- Closes the lower end of a lifting actuator's tubular rod and carries the ball of its foot bearing.
- Datum: the rod's end face. The rod is 50 mm outside, with an M42 × 1.5 inner thread 17 mm long.
- The ball has a 15 mm bore, is 16 mm wide and is pressed on. Its centre must lie 18 mm beyond the datum.
- The foot's flat top, 63 mm across, stands 7 mm above the ball's centre toward the rod. The rod leans up to 12.3° against it.
- Load at the ball: 2,940 N along the rod, 3,050 N across it.
- The part is tightened in the rod from below, before the foot goes on.
- 600 a year, indoors.

The side load decides the stud. At the ball's shoulder, 8 mm from its centre, bending gives 3,050 × 8 / 333 = 73 MPa and the axial load adds 17 MPa. That suits free-cutting steel, and the whole part is turned from one bar.

A 50 mm flange, 4 mm thick, seats on the rod's end. Behind it are 16 mm of M42 × 1.5 with a 3 mm relief, so the flange seats fully. A 19 mm neck, 6 mm long, then holds the ball away from the flange. At 12.3° of lean the flange's edge still clears the foot's top by about 1.6 mm.

The ball's seat measures 15.03 mm for the press fit. Two 4 mm holes in the flange, 32 mm apart, take a pin spanner, as a hexagon would use up the room for leaning. Zinc plating protects the part.

The model, in CadQuery:

```python
"""Lift plug."""

import cadquery as cq

UNDERCUT = 2.4
RELIEF = 3
SWIVEL_BORE = 15
SWIVEL_W = (16, 10)
ROD_THREAD_L = 16
ROD, ROD_THREAD, PLUG = 50, 42, 4
STUD_D, STUD_L = 19, 6

# Z = 0 is the rod's end face, and Z points out of the rod, so the part is drawn upside down.
# The lift's plug has the stud for the foot bearing's ball.
stud, tip = PLUG + STUD_L, PLUG + STUD_L + SWIVEL_W[0] - 0.5
outside = [
    (ROD_THREAD - 2, -ROD_THREAD_L), (ROD_THREAD, 1 - ROD_THREAD_L), (ROD_THREAD, -RELIEF),
    (ROD_THREAD - UNDERCUT, -RELIEF), (ROD_THREAD - UNDERCUT, 0),
    (ROD - 1, 0), (ROD, 0.5), (ROD, PLUG - 1), (ROD - 2, PLUG),
    (STUD_D, PLUG), (STUD_D, stud), (SWIVEL_BORE + 0.03, stud), (SWIVEL_BORE + 0.03, tip - 1), (SWIVEL_BORE - 1, tip)]

result = (
    cq.Workplane("XZ")
    .polyline([(0, -ROD_THREAD_L), *[(d / 2, z) for d, z in outside], (0, tip)])
    .close()
    .revolve(360, (0, 0, 0), (0, 1, 0))
    .copyWorkplane(cq.Workplane("XY", origin=(0, 0, PLUG)))
    .pushPoints([(16, 0), (-16, 0)])
    .hole(4, 5)
)
```
